Main busbars run through the top of a 400 V switchboard above an earthed steel floor. Five supports carry them. This is the lower half of a support; the upper half presses down on the bars.

- Three phases, 110 mm apart. Each is two copper bars, 60 mm high and 10 mm thick, on edge with 10 mm between them.
- The bars' lower edges lie 88.5 mm above the steel floor.
- The upper half begins 119 mm above the floor.
- Two vertical M10 bolts pass through floor and both halves, 150 mm to each side of the middle phase. They are earthed.
- A short circuit of 105 kA peak pushes the phases apart with 20 kN/m. With supports up to 340 mm apart that is 20 × 0.34 = 6.8 kN a phase, shared by the two halves.
- From live to earthed metal, keep 10 mm through air and 12.5 mm along surfaces.
- Room up to 40 °C; the bars run hotter.
- 1,000 a year.

This half has to carry six bars, insulate them from the floor and hold them apart in a short circuit. Glass-polyester laminate, GPO-3, can do all three, and a router cuts the shape from 25 mm board without a mould.

The piece is 340 mm long and 118 mm high. It stands directly on the floor, so the bars need no separate insulators, and 88.5 mm of laminate lies beneath them.

Six slots, 10.4 mm wide and 29.5 mm deep, take the bars' lower halves. Their corners are drilled out, because a cutter would leave them round and the bars' edges are square. In a short circuit this half's 3.4 kN bears on 29.5 × 25 mm of slot wall, about 4.6 N/mm². The weak spot is the tongue between a phase's own two slots, 9.6 mm thick and only 8.1 mm between the drilled corners. The phase's two bars carry 52.5 kA each and pull at each other with about 16 kN/m, more than the 10 kN/m that pushes each of them aside. So both lean on the tongue, and the whole 3.4 kN on a lever of 15 mm bends it with about 187 N/mm². GPO-3 breaks at about 120 N/mm² when cold, and at less when hot: as drawn, the tongue breaks. Both halves must instead have one slot 30.4 mm wide for each phase, with a 10 mm spacer between its bars, fixed to one of them. The force then goes into the slot's outer wall, at least 18.5 mm thick, and bends it with about 36 N/mm². The changed support still needs a short-circuit test.

The top ends 1 mm below the upper half. The bolts therefore pull both halves onto the bars and not onto each other.

The 11 mm bolt holes run up through the full height, with 7 mm of laminate on either side. They pass 19 mm outside the nearest slot.

The part in build123d (millimetres):

```python
"""Lower bus clamp.

x runs across the bars, with the middle phase at 690; y runs up, with the top of the steel floor at 1951.5;
z runs along the bars, from the middle of the board's thickness.
"""

from build123d import *

HEIGHT = 2200
THIN = 1.5
TROUGH_Z = 1950
RELIEF = 4.5
BAR_W = 60
BAR_T = 10
MAIN_YS = (580, 690, 800)
MAIN_Z = 2070
CLAMP_T = 25
CLAMP_L = 340
CLAMP_BOLT = 150


def block(x0, y0, z0, x1, y1, z1, mode=Mode.ADD):
    """A box between two corners."""
    with Locations(((x0 + x1) / 2, (y0 + y1) / 2, (z0 + z1) / 2)):
        Box(abs(x1 - x0), abs(y1 - y0), abs(z1 - z0), mode=mode)


def about(x, y, width, height):
    """The corners of a rectangle with its middle at x, y."""
    return x - width / 2, y - height / 2, x + width / 2, y + height / 2


def patches(boxes, radius=0, z=0):
    """A sketch of rectangles, each given by two corners."""
    with BuildSketch(Plane.XY.offset(z)) as sketch:
        for x0, y0, x1, y1 in boxes:
            with Locations(((x0 + x1) / 2, (y0 + y1) / 2)):
                RectangleRounded(x1 - x0, y1 - y0, radius) if radius else Rectangle(x1 - x0, y1 - y0)
    return sketch.sketch


def windows(boxes, radius=0, depth=30):
    extrude(patches(boxes, radius, -depth), 2 * depth, mode=Mode.SUBTRACT)


def drill(diameter, points, plane=Plane.XY, depth=30):
    """Holes that reach depth to both sides of a plane."""
    with Locations(plane), Locations(*points):
        Cylinder(diameter / 2, 2 * depth, mode=Mode.SUBTRACT)


def relieved(boxes, diameter=RELIEF):
    """Windows for bars, their corners drilled out."""
    windows(boxes)
    inset = diameter / 3
    drill(diameter, [(x, y) for x0, y0, x1, y1 in boxes for x in (x0 + inset, x1 - inset) for y in (y0 + inset, y1 - inset)])


z0 = TROUGH_Z + THIN
z1 = MAIN_Z - 0.5

with BuildPart() as part:
    block(MAIN_YS[1] - CLAMP_L / 2, z0, -CLAMP_T / 2, MAIN_YS[1] + CLAMP_L / 2, z1, CLAMP_T / 2)
    relieved([about(y + side * BAR_T, MAIN_Z, BAR_T + 0.4, BAR_W) for y in MAIN_YS for side in (-1, 1)])
    drill(11, [(MAIN_YS[1] + side * CLAMP_BOLT, 0) for side in (-1, 1)], Plane.XZ, HEIGHT)

result = part.part
```
